- Two profile rails on a robot arm carry a trolley with a bag. Each needs a straight, threaded seat on a welded tube.
- Tube: 50.8 mm wide, 4.8 mm wall, corners rounded to 9.5 mm. Its centre is 132.6 mm from the arm's middle; the rail's is at 130.
- Rail: size 25, 1,620 long, 23 wide, 22 high. It has 27 holes for M6 at 60 mm pitch, the first 30 mm from the end; screw heads bear 13 mm above its base.
- The trolley's blocks run 5.5 mm above the rail's base.
- Sideways load: up to 3.2 kN on the trolley when the robot's turn hits its end stop, either way.
- Both rails must end up parallel and level.
- Two to an arm: 120 a year.

A 4.8 mm tube wall is too thin to mill true and holds little thread, so a solid bar goes between tube and rail. S235 flat bar, 31.75 mm wide, is sawn to the rail's 1,620 mm and welded on. Only then are seat and edge milled, together with those of the other pad, which removes the welding distortion and makes the two rails parallel.

The finished seat is 9.2 mm thick. An M6 × 20 screw reaches 7 mm into it and stops short of the tube. The 27 holes are tapped through at the rail's pitch.

Along one side a shoulder stands 2.5 mm above the seat. The rail is pushed against it, which sets it straight and takes the sideways load in one direction; the screws' clamping takes the other. The blocks pass 3 mm above the shoulder.

CAD program (CadQuery, mm):

```python
"""Arm rail pad.

The origin lies on the tube's top, under the middle of the rail and 130 mm from the arm's middle; x runs along the rail, z up.
"""

import cadquery as cq

RAIL_LENGTH = 1620
RAIL_W = 23
RAIL_PITCH = 60
RAIL_COUNT = 27
RAIL_SCREW = 6
PAD_SHOULDER = 2.5  # each rail lies against an edge that is milled with its seat
ARM_PAD_W = 31.75
ARM_PAD_T = 9.2

shoulder = (
    cq.Workplane("XY", origin=(0, RAIL_W / 2, ARM_PAD_T))
    .box(RAIL_LENGTH, (ARM_PAD_W - RAIL_W) / 2, PAD_SHOULDER, centered=(True, False, False))
)

pad = (
    cq.Workplane("XY")
    .box(RAIL_LENGTH, ARM_PAD_W, ARM_PAD_T, centered=(True, True, False))
    .union(shoulder)
    .faces("<Z")
    .workplane(origin=(0, 0, 0))
    .rarray(RAIL_PITCH, 1, RAIL_COUNT, 1)
    .hole(RAIL_SCREW)
)

result = pad
```
